Frame of a model servo, between two covers of 21 x 40.5 mm. It holds the motor and sheds its 3.1 W. 10,000 a year, in splashes.

Datum: middle of the base, z up, y towards the output.

- Covers: seams at z 4.7 and 23.7, each with a 0.6 mm O-ring; 2 mm screws at x ±8.35, y ±18.1.
- Motor, y -10: can 16.96 mm, front face z 22, nose 13.2 x 2, spigot 4.4 x 0.6 on the face, M1.6 screws at x ±5.25, pinion 3.8 mm up to z 24.9.
- Potentiometer, y +10: face z 21.4, pilot 7 mm, screws x ±6.7, shaft 3.5 mm upwards.
- Bearing, y +10: bore 6 mm, z 26.7 to 29.7.
- Pin bushes: 3.5 mm at y -1, z 23; 3 mm at y -10, z 28.8, inside a rotating bore of 7.6 mm.
- First wheel, y -1: 15.4 mm, z 23.25 to 24.35, meshing with the motor pinion.
- Output lug: radius 6.2 to 7.6, z 24.8 to 26.7. At ±95° its flank lies in plane y 12.1 and must stop 4.02 N m.
- Second wheel, y -10, round the 7.6 mm bore: 14.5 mm, z 24.85 to 26.35.
- Output wheel, y +10: 17.6 mm, from z 26.7 up.
- Rubber grommet of the lead, in the lower seam at the output end: neck 6.7 mm wide, up to z 4.35, to be pressed down by 0.15 mm.

Heat, accurate centres and the stop all point to metal. At stall the lug presses with about 610 N on 1.47 x 1.7 mm, or 245 MPa, close to the yield of 6061-T6. I extrude a bar to the 21 x 40.5 outline, saw it, mill it from both ends and anodise it.

A 17 mm bore takes the motor, with 2 mm of wall at each side to carry heat out. The potentiometer has its own pocket, and above z 10 a 1 mm web stays between the two.

The upper bush must stand right over the motor pinion. So a 7 mm tower rises there, 0.3 mm clear of the rotating bore, with a 4.5 mm chamber inside for the pinion. A window 2.9 mm high lets the first wheel in from the side and into mesh. The wheel then drops into a pit 16 mm wide.

Round-ended lips, 18.3 mm wide, enter both covers. Along the sides only 0.8 mm of the upper lip stays, to hold its O-ring. The ends keep the full 2.8 mm, and at the output end the cut face at y 12.1 is the stop.

CAD program (CadQuery, mm):

```python
"""Centre case."""

import math
import cadquery as cq

CASE_W = 21
CASE_L = 40.5
CORNER_R = 1.3
LOW_SEAM_Z = 4.7
HIGH_SEAM_Z = 23.7
SCREW_X = 8.35
SCREW_Y = 18.1
SCREW_HOLE_D = 2.2
LEAD_IN, FINE_CHAMFER = 0.3, 0.15
LIP_W = 18.3
LIP_SPAN = 19.8  # between the centres of the round ends
LOW_LIP_Z = 3.3
HIGH_LIP_Z = 26.5
FAST_MODULE, MOTOR_PINION_TEETH, FIRST_WHEEL_TEETH = 0.3, 10, 50  # 5:1
SLOW_MODULE, THIRD_PINION_TEETH, OUTPUT_WHEEL_TEETH = 0.5, 10, 34
OUTPUT_Y = 10
MIDDLE_Y = OUTPUT_Y - SLOW_MODULE * (THIRD_PINION_TEETH + OUTPUT_WHEEL_TEETH) / 2
MOTOR_Y = MIDDLE_Y - FAST_MODULE * (MOTOR_PINION_TEETH + FIRST_WHEEL_TEETH) / 2
MIDDLE_PIN_D = 2.5
SECOND_PIN_D = 2
OUTPUT_Z = 26.7
RING_RELIEF = 0.2
SHOULDER_D = 7  # under the bearing's inner ring
JOURNAL_D = 5.995  # the bearing's inner ring pushes on
DECK_Z = 24.5  # the first wheel slides in over it, and drops into the pit
PIT_Z, PIT_W = 23, 16
TOWER_D, TOWER_Z = 7, 28.8
WINDOW_H = 2.9  # for the first wheel, under tower and boss
BOSS_Z = 29.5
BOSS_BORE = 3.8
STOP_Y, STOP_R = OUTPUT_Y + 2.1, 1.6
CHAMBER_D, CHAMBER_Z = 4.5, 25.4
MOTOR_BORE, MOTOR_BORE_Z = 17, 20.1
NOSE_BORE, MOTOR_Z = 13.4, 22
POCKET_Y, POCKET_R, POT_Z = -0.5, 3.1, 21.4
WEB_Z = 10  # the web between motor and pocket begins here
NOTCH_W = 6.4
NOTCH_HIGH_Z = 4.2
SMALL_THREAD_D = 1.6
SMALL_HOLE_D = 1.8
DECK_BUSH_WALL = 0.5
DECK_BUSH_SEAT = 2.4
MOTOR_SCREW_X = 5.25
POT_PILOT_D = 7
POT_PILOT_H = 0.8
POT_SCREW_X = 6.7
GROMMET_SQUEEZE = 0.15
PINS = [(MIDDLE_Y, PIT_Z, MIDDLE_PIN_D), (MOTOR_Y, TOWER_Z, SECOND_PIN_D)]  # place, foot, diameter
SCREW_PLACES = [(sx * SCREW_X, sy * SCREW_Y) for sy in (-1, 1) for sx in (-1, 1)]


def level(z):
    return cq.Workplane("XY", origin=(0, 0, z))


def oval(width, z=0):
    """The round-ended outline of the lips."""
    return level(z).slot2D(LIP_SPAN + width, width, 90)


def cylinder(diameter, y, low, high):
    return level(low).moveTo(0, y).circle(diameter / 2).extrude(high - low)


case = (
    level(LOW_SEAM_Z)
    .rect(CASE_W, CASE_L)
    .extrude(HIGH_SEAM_Z - LOW_SEAM_Z)
    .edges("|Z")
    .fillet(CORNER_R)
    .union(oval(LIP_W, LOW_LIP_Z).extrude(HIGH_LIP_Z - LOW_LIP_Z))
)
case = case.edges("<Z or >Z").chamfer(LEAD_IN)

# Gear deck: the upper lip keeps its full height at the two ends only. The output gear's lug would meet the face at STOP_Y
stop_x = math.sqrt((SHOULDER_D / 2) ** 2 - (STOP_Y - OUTPUT_Y) ** 2)
deck = (
    level(DECK_Z)
    .moveTo(-CASE_W / 2, MOTOR_Y)
    .lineTo(CASE_W / 2, MOTOR_Y)
    .lineTo(CASE_W / 2, STOP_Y)
    .lineTo(stop_x, STOP_Y)
    .threePointArc((0, OUTPUT_Y - SHOULDER_D / 2), (-stop_x, STOP_Y))
    .lineTo(-CASE_W / 2, STOP_Y)
    .close()
    .extrude(HIGH_LIP_Z - DECK_Z)
    .edges("|Z")
    .edges(
        cq.selectors.BoxSelector(
            (-SHOULDER_D / 2, STOP_Y - 0.1, DECK_Z), (SHOULDER_D / 2, STOP_Y + 0.1, HIGH_LIP_Z)
        )
    )
    .fillet(STOP_R)
)
pit = (
    level(PIT_Z)
    .moveTo(-PIT_W / 2, MIDDLE_Y)
    .lineTo(-PIT_W / 2, MOTOR_Y)
    .threePointArc((0, MOTOR_Y - PIT_W / 2), (PIT_W / 2, MOTOR_Y))
    .lineTo(PIT_W / 2, MIDDLE_Y)
    .close()
    .extrude(HIGH_LIP_Z - PIT_Z)
)
case = case.cut(deck).cut(pit)

# Tower over the motor pinion, boss for the lower bearing, and the first wheel's room under both
case = case.union(cylinder(TOWER_D, MOTOR_Y, PIT_Z, TOWER_Z))
case = case.edges(">Z").chamfer(LEAD_IN)
case = case.union(cylinder(SHOULDER_D, OUTPUT_Y, DECK_Z, OUTPUT_Z))
case = case.union(cylinder(JOURNAL_D, OUTPUT_Y, DECK_Z, BOSS_Z))
case = case.edges(">Z").chamfer(LEAD_IN)
window = (
    level(PIT_Z)
    .moveTo(-PIT_W / 2, MIDDLE_Y - PIT_W / 2)
    .lineTo(PIT_W / 2, MIDDLE_Y - PIT_W / 2)
    .lineTo(PIT_W / 2, MIDDLE_Y)
    .threePointArc((0, MIDDLE_Y + PIT_W / 2), (-PIT_W / 2, MIDDLE_Y))
    .close()
    .extrude(WINDOW_H)
)
case = case.cut(window)

# Motor bore and potentiometer pocket
for diameter, top in ((MOTOR_BORE, MOTOR_BORE_Z), (NOSE_BORE, MOTOR_Z), (CHAMBER_D, CHAMBER_Z)):
    case = case.cut(cylinder(diameter, MOTOR_Y, LOW_LIP_Z, top))
pocket = (
    level(LOW_LIP_Z)
    .moveTo(0, (POCKET_Y + LIP_SPAN / 2) / 2)
    .rect(MOTOR_BORE, LIP_SPAN / 2 - POCKET_Y)
    .extrude(MOTOR_BORE_Z - LOW_LIP_Z)
    .edges("|Z")
    .edges("<Y")
    .fillet(POCKET_R)
)
case = case.cut(pocket)
case = case.cut(cylinder(MOTOR_BORE, LIP_SPAN / 2, LOW_LIP_Z, POT_Z))
case = case.cut(
    level(LOW_LIP_Z)
    .moveTo(0, (MOTOR_Y + LIP_SPAN / 2) / 2)
    .rect(MOTOR_BORE, LIP_SPAN / 2 - MOTOR_Y)
    .extrude(WEB_Z - LOW_LIP_Z)
)
case = case.cut(cylinder(POT_PILOT_D, OUTPUT_Y, POT_Z, POT_Z + POT_PILOT_H + RING_RELIEF))
case = case.cut(cylinder(BOSS_BORE, OUTPUT_Y, POT_Z, BOSS_Z))

# Notch in the lower lip for the grommet
case = case.cut(
    level(LOW_LIP_Z)
    .moveTo(0, CASE_L / 2)
    .rect(NOTCH_W + 2 * GROMMET_SQUEEZE, NOTCH_W)
    .extrude(NOTCH_HIGH_Z - LOW_LIP_Z)
)

# Bush seats and screw holes
for y, z, pin_d in PINS:
    seat_d = pin_d + 2 * DECK_BUSH_WALL
    case = (
        case.copyWorkplane(level(z))
        .pushPoints([(0, y)])
        .cskHole(seat_d, seat_d + 2 * FINE_CHAMFER, 90, depth=DECK_BUSH_SEAT)
    )
case = case.cut(
    level(POT_Z)
    .pushPoints([(-MOTOR_SCREW_X, MOTOR_Y), (MOTOR_SCREW_X, MOTOR_Y)])
    .circle(SMALL_HOLE_D / 2)
    .extrude(DECK_Z - POT_Z)
)
case = case.cut(
    level(POT_Z)
    .pushPoints([(-POT_SCREW_X, OUTPUT_Y), (POT_SCREW_X, OUTPUT_Y)])
    .circle(SMALL_THREAD_D / 2)
    .extrude(DECK_Z - POT_Z)
)
case = case.cut(
    level(LOW_SEAM_Z)
    .pushPoints(SCREW_PLACES)
    .circle(SCREW_HOLE_D / 2)
    .extrude(HIGH_SEAM_Z - LOW_SEAM_Z)
)

result = case
```
